We need a beam that carries one linear rail of a travelling head; two per machine, 80 a year, one design for the upper and lower place. Datum: the beam's back, behind the rail's middle; x along, y to the rear, z up.

- Cheeks: inner faces at x = ±368.5; M4 screws at z = -30 and 6, 5 mm dowels at z = -21 and 14, all at y = -6.
- Rail: 700 long, 15 wide, base at y = -10, M3 screws every 40 mm from x = -340 to 340. The two rails must be parallel. Its blocks run from y = -14 forward.
- Back panel: M4 at x = 0 and ±240, z = -30.
- Belt-drive plates: against z = -42, M5 at x = ±315 and ±345, y = -6.
- Cable chain: on z = 18, M3 at x = -13 and -3, y = -8.

Load at midspan: 80 N down, 30 N forward.

The forward pull matters most, because it bends the beam in its thin direction. I take 12 x 60 mm flat bar in 6061. Counted as only 10 mm thick and hinged at its ends, it gives 30 x 737³ / (48 x 69,000 x 5,000) = 0.7 mm. Firmly clamped ends would cut that to a quarter, and the steel rail stiffens it further.

The rail lies in a milled seat 2 mm deep and 16 mm wide. The extra millimetre is at the top, so the rail rests on the lower shoulder and comes out straight without a gauge. Seat and rail holes are milled in one set-up, which keeps them in line.

Dowels at both ends fix the beam's height and tilt; the screws only clamp. The end threads sit in the middle of the 12 mm thickness, with 4 mm of metal on either side, or 2 mm in front where the rail's seat runs past. Both beams get every hole, so there is one part to make and stock.

The part in FreeCAD (millimetres):

```python
"""Beam. Carries a rail; the origin is on its back, behind the rail's middle."""

import FreeCAD as App
import Part
from FreeCAD import Vector

UP = Vector(0, 0, 1)
DOWN = Vector(0, 0, -1)
FORE = Vector(0, -1, 0)
PITCH = {2.5: 0.45, 3: 0.5, 4: 0.7, 5: 0.8, 8: 1, 12: 1.5, 16: 1.5}  # from M8 on they are fine threads
SHEET = 1.5
WIDTH = 760
BACK_Y = 377  # inner face of the back panel
UPRIGHT_T = 10
INSIDE_X = (SHEET + UPRIGHT_T, WIDTH - SHEET - UPRIGHT_T)
BEAM_T, BEAM_Z = 12, (-42, 18)  # about the rail's middle
BEAM_L = INSIDE_X[1] - INSIDE_X[0]
BEAM_END_Z = (-30, 6)
BEAM_DOWEL, BEAM_DOWEL_Z = (5, 16), (-21, 14)  # dowels keep the two rails parallel
BEAM_PANEL_X, BEAM_PANEL_Z = (-240, 0, 240), -30
RAIL_SEAT = 2
RAIL_HOLES = [40 * (k - 8.5) for k in range(18)]
PLATE_SCREW_X = (315, 345)  # from the beam's middle
CHAIN_Y = 369
CHAIN_FIXED_X = 360
CHAIN_TAB = 7
CHAIN_SCREWS = (CHAIN_TAB, CHAIN_TAB + 10)
RAIL_WR = 15  # rail width


def slab(xs, ys, zs):
    """A block between two x, two y and two z."""
    return Part.makeBox(abs(xs[1] - xs[0]), abs(ys[1] - ys[0]), abs(zs[1] - zs[0]), Vector(min(xs), min(ys), min(zs)))


def holes(points, way, d, depth):
    """Round holes from these points along a direction."""
    return [Part.makeCylinder(d / 2, depth, p, way) for p in points]


def tapped(points, way, d, depth):
    """Blind tapped holes: the thread, and the core hole three pitches deeper."""
    return holes(points, way, d, depth) + holes(points, way, d - PITCH[d], depth + 3 * PITCH[d])


def around(middle, size):
    return (middle - size / 2, middle + size / 2)


xs = around(0, BEAM_L)
beam = slab(xs, (-BEAM_T, 0), BEAM_Z)
beam = beam.cut(slab(xs, (-BEAM_T, RAIL_SEAT - BEAM_T), (-RAIL_WR / 2, RAIL_WR / 2 + 1)))  # the rail lies on the lower shoulder

cuts = holes([Vector(x, 0, 0) for x in RAIL_HOLES], FORE, 3, BEAM_T)
cuts += holes([Vector(x, 0, BEAM_PANEL_Z) for x in BEAM_PANEL_X], FORE, 4, BEAM_T)
for side in (-1, 1):
    inward = Vector(-side, 0, 0)
    cuts += tapped([Vector(side * BEAM_L / 2, -BEAM_T / 2, z) for z in BEAM_END_Z], inward, 4, 12)
    cuts += holes([Vector(side * BEAM_L / 2, -BEAM_T / 2, z) for z in BEAM_DOWEL_Z], inward, BEAM_DOWEL[0], BEAM_DOWEL[1] / 2 + 1)
    cuts += tapped([Vector(side * x, -BEAM_T / 2, BEAM_Z[0]) for x in PLATE_SCREW_X], UP, 5, 14)
cuts += tapped([Vector(CHAIN_FIXED_X + x - WIDTH / 2, CHAIN_Y - BACK_Y, BEAM_Z[1]) for x in CHAIN_SCREWS], DOWN, 3, 7.5)

for c in cuts:
    beam = beam.cut(c)

result = beam.removeSplitter()
Part.show(result)
```
